Each battery of a drone stands in an open rack at the aircraft's side. Two equal closed loops, one 110 mm above the other, form its outline. Design the loop. The origin is the middle of the bay; x points outboard and y along the aircraft.

- The pack is 90 mm in x and 295 mm in y, with upright edges of 8 mm radius. It is dropped in from above by hand.
- Two mounting plates, each 70 mm long and centred at y ±68, meet the loop's outside at x −62.5.
- Four upright aluminium tubes, 15 × 1.5 mm, join it at x ±55, y ±126.
- The pack weighs 128 N; landings reach 1.8 g.
- Wet, with pesticide; the rack is welded.
- 400 a year.

One bent tube makes the whole loop with a single joint, where a mitred frame would have four. I use 15 × 1.5 mm 6061, which matches the uprights. It is bent soft and hardened to T6 after the rack is welded.

The centreline is 110 × 335 mm, so the bay is 95 × 320 inside. The width leaves the pack 5 mm. The length looks generous, but the corners need it: they are bent to 34 mm, or 26.5 inside, and the pack's edge clears them by 1.4 mm. A bay 300 mm long would foul by about 4 mm.

The straights end at y ±133.5, just where the uprights' outer sides lie, so no upright has to be fitted to a bend. The butt joint lies at y 0 on the inboard side, 33 mm from either mounting plate, where the plates hold the tube on both sides.

That joint closes the tube into a sealed hollow. Without a vent, the heated air would blow through the last of the weld, and build up pressure again when the rack is hardened. So the loop has a 3 mm hole in its underside at x 55, y 0, opposite the joint. It is drilled before welding, and closed with sealant once the rack is hardened, coated and dry.

The model, in FreeCAD:

```python
"""Rack loop."""

import math
import FreeCAD as App
import Part
from FreeCAD import Vector

RACK = (15, 1.5)
RACK_W = 110
RACK_L = 335
RACK_BEND = 34
RACK_VENT = 3  # drilled before welding, and sealed once the rack is hardened, coated and dry


def bends(points, radii):
    """Each corner of a bent tube's path: where its arc starts, its middle and its end."""
    arcs = []
    for before, corner, after, radius in zip(points, points[1:], points[2:], radii):
        back, on = (before - corner).normalize(), (after - corner).normalize()
        half = back.getAngle(on) / 2
        middle = (back + on).normalize()
        arcs.append([
            corner + back * (radius / math.tan(half)),
            corner + middle * (radius * (1 / math.sin(half) - 1)),
            corner + on * (radius / math.tan(half)),
        ])
    return arcs


def bent_tube(points, radii, tube):
    edges = []
    here = points[0]
    for start, middle, end in bends(points, radii):
        edges.append(Part.LineSegment(here, start).toShape())
        edges.append(Part.Arc(start, middle, end).toShape())
        here = end
    edges.append(Part.LineSegment(here, points[-1]).toShape())
    path = Part.Wire(edges)

    def swept(radius):
        profile = Part.Wire([Part.makeCircle(radius, points[0], points[1] - points[0])])
        return path.makePipeShell([profile], True, False)

    return swept(tube[0] / 2).cut(swept(tube[0] / 2 - tube[1]))


LOOP_PATH = [
    Vector(-RACK_W / 2, 0.1, 0),
    *[Vector(sx * RACK_W / 2, sy * RACK_L / 2, 0) for sx, sy in ((-1, 1), (1, 1), (1, -1), (-1, -1))],
    Vector(-RACK_W / 2, -0.1, 0),
], [RACK_BEND] * 4

loop = bent_tube(*LOOP_PATH, RACK)
# through the lower wall only, opposite the joint
loop = loop.cut(Part.makeCylinder(RACK_VENT / 2, RACK[0], Vector(RACK_W / 2, 0, -RACK[0])))

result = loop
Part.show(result)
```
